Needed: a shelf for the autopilot and radios in the rear of a drone's fuselage. Datum: x = 0 on the centre line, y aft.

What it joins:
- Two side frames, inner faces 122 mm apart, which end at y = 320. Each has slots 20.2 mm long and 3.2 mm high at y = 238 and 300.
- A cross wall under its front edge at y = 216.

What it carries, all on its top face:
- autopilot, 44 x 84 mm, 35 g, centred at y = 262
- receiver, 24 x 40 mm, 10 g, centred at y = 355
- telemetry radio, 32 x 56 mm, 15 g, centred at x = -12, y = 435

Leads must pass down through it close behind the autopilot. The fuselage narrows to about 115 mm inside at y = 466. A landing can stop the aircraft at 10 g. Low mass is wanted. 400 are needed a year.

The load is tiny, 60 g of electronics, so mass and position decide the design. One flat piece of 3 mm laser-cut plywood fits the 3.2 mm slots, with two 20 mm tabs a side.

The units stand in a row, so the shelf runs from y = 216 to 466. Behind the side frames it is a cantilever 146 mm long. There it tapers from 122 to 68 mm in width, which still carries the radio and stays well inside the narrowing fuselage. The receiver and radio weigh 25 g; at 10 g they press with 2.5 N, which hardly stresses the wood.

A cross slot of 44 x 18 mm at y = 320 lies between autopilot and receiver and lets the leads down. A second one at y = 391, between receiver and radio, saves weight. So do two long slots, 76 x 20 mm, beside the autopilot. They start 10 mm outside its case, so it keeps a full seat.

The part in FreeCAD (millimetres):

```python
"""Avionics tray."""

import FreeCAD as App
import Part
from FreeCAD import Vector

PLY = 3
FRAME_X = 61
TAB = 20
AVIONICS_TABS = (238, 300)
BULKHEAD_Y = 216


def whole(half):
    return [*half, *((-x, y) for x, y in reversed(half))]


def tabbed(half, tabs):
    """A plate between the side frames, with its tabs."""
    points = [Vector(x, y, 0) for x, y in whole(half)]
    plate = Part.Face(Part.makePolygon([*points, points[0]])).extrude(Vector(0, 0, PLY))
    width = 2 * (FRAME_X + PLY)
    strips = [Part.makeBox(width, TAB, PLY, Vector(-width / 2, y - TAB / 2, 0)) for y in tabs]
    return plate.multiFuse(strips).removeSplitter()


def slot(x, y, length, width, rotation=0):
    """A cutter for a round-ended slot, through the ply."""
    r = width / 2
    s = length / 2 - r
    wire = Part.Wire([
        Part.LineSegment(Vector(-s, -r, 0), Vector(s, -r, 0)).toShape(),
        Part.Arc(Vector(s, -r, 0), Vector(s + r, 0, 0), Vector(s, r, 0)).toShape(),
        Part.LineSegment(Vector(s, r, 0), Vector(-s, r, 0)).toShape(),
        Part.Arc(Vector(-s, r, 0), Vector(-s - r, 0, 0), Vector(-s, -r, 0)).toShape(),
    ])
    cutter = Part.Face(wire).extrude(Vector(0, 0, PLY + 2))
    cutter.Placement = App.Placement(Vector(x, y, -1), App.Rotation(Vector(0, 0, 1), rotation))
    return cutter


tray = tabbed([(FRAME_X, BULKHEAD_Y), (FRAME_X, 320), (34, 390), (34, 466)], AVIONICS_TABS)
for x, y in ((-42, 268), (42, 268)):
    tray = tray.cut(slot(x, y, 76, 20, rotation=90))
for x, y in ((0, 320), (0, 391)):
    tray = tray.cut(slot(x, y, 44, 18))

result = tray
Part.show(result)
```
